- Covers one side of the control box at the back of a cart and keeps fingers off 24 V terminals.
- Datum: the main frame's rear face, measured backward, and the box's underside, measured up.
- The opening runs from 0 to 100 mm back and from 30 to 450 mm up.
- Behind it stands a 30 mm post, from 100 to 130 mm, which takes M5 screws anywhere up its middle line at 115 mm.
- At the front are two tapped M5 bosses, 12 mm back, at heights 42 and 438 mm, level with the post's outer face. Two more like them stand beside the post, 88 mm back, at the same heights.
- The rail below, from 0 to 30 mm high, carries a flush trim strip from 10 to 20 mm that must stay visible.
- The rail above starts at 450 mm and stays uncovered.
- Removable from outside. 200 a year.

The two bosses beside the post could hold the sheet too, but would leave its rear edge free between them. So the sheet laps over the post, which backs that edge all the way up, and is screwed there. It runs from 2 to 125 mm back: 25 mm onto the post, and 2 mm short of the main frame. Upward it runs from 22 to 450 mm. That laps 8 mm onto the lower rail, stays 2 mm above the trim strip and ends level with the upper rail's underside.

Four 5.5 mm holes, at 12 and 115 mm back and 42 and 438 mm up, take the M5 screws. The two on the post repeat the bosses' heights. Because the sheet ends differently at top and bottom, the holes lie 12 mm from the upper edge and 20 mm from the lower one. Turned over, the same blank serves the other side of the cart.

It is flat 2 mm 5052 aluminium, laser cut and powder coated. The longest stretch between screws is 396 mm, on a sheet only 123 mm wide that rests on the post all along one edge.

CAD program (CadQuery, mm):

```python
"""Box side, drawn flat about its middle, which lies 63.5 mm back and 236 mm up from the brief's datum; y points up.

The constants count from the middle of the cart's main frame (its rear face is at -END) and from the floor (the box's underside is at BOX_FOOT).
"""

import cadquery as cq

P = 30
CORNER_BOSS = 12
LENGTH = 880
HEIGHT = 750
END = LENGTH / 2
BOX, BOX_FOOT = 130, 270
BOX_X = -END - BOX + P / 2
PANEL_T = 2
CLEAR = {3: 3.4, 4: 4.5, 5: 5.5, 6: 6.6, 8: 9}
BOX_SIDE_EDGE = 10
BOX_SIDE_FOOT = 292
BOX_SIDE_HOLES = [(x, z) for x in (BOX_X, -END - CORNER_BOSS) for z in (BOX_FOOT + P + CORNER_BOSS, HEIGHT - P - CORNER_BOSS)]
BOX_SIDE_X = (BOX_X - END - CORNER_BOSS) / 2
BOX_SIDE_Z = (BOX_SIDE_FOOT + HEIGHT - P) / 2
width = 2 * (BOX_SIDE_X - BOX_X + BOX_SIDE_EDGE)
height = HEIGHT - P - BOX_SIDE_FOOT
holes = [(x - BOX_SIDE_X, z - BOX_SIDE_Z) for x, z in BOX_SIDE_HOLES]
hole = CLEAR[5]
thickness = PANEL_T

result = (
    cq.Workplane("XY")
    .rect(width, height)
    .extrude(thickness)
    .edges("|Z")
    .fillet(2)
    .faces(">Z")
    .workplane(origin=(0, 0, 0))
    .pushPoints(holes)
    .hole(hole)
)
```
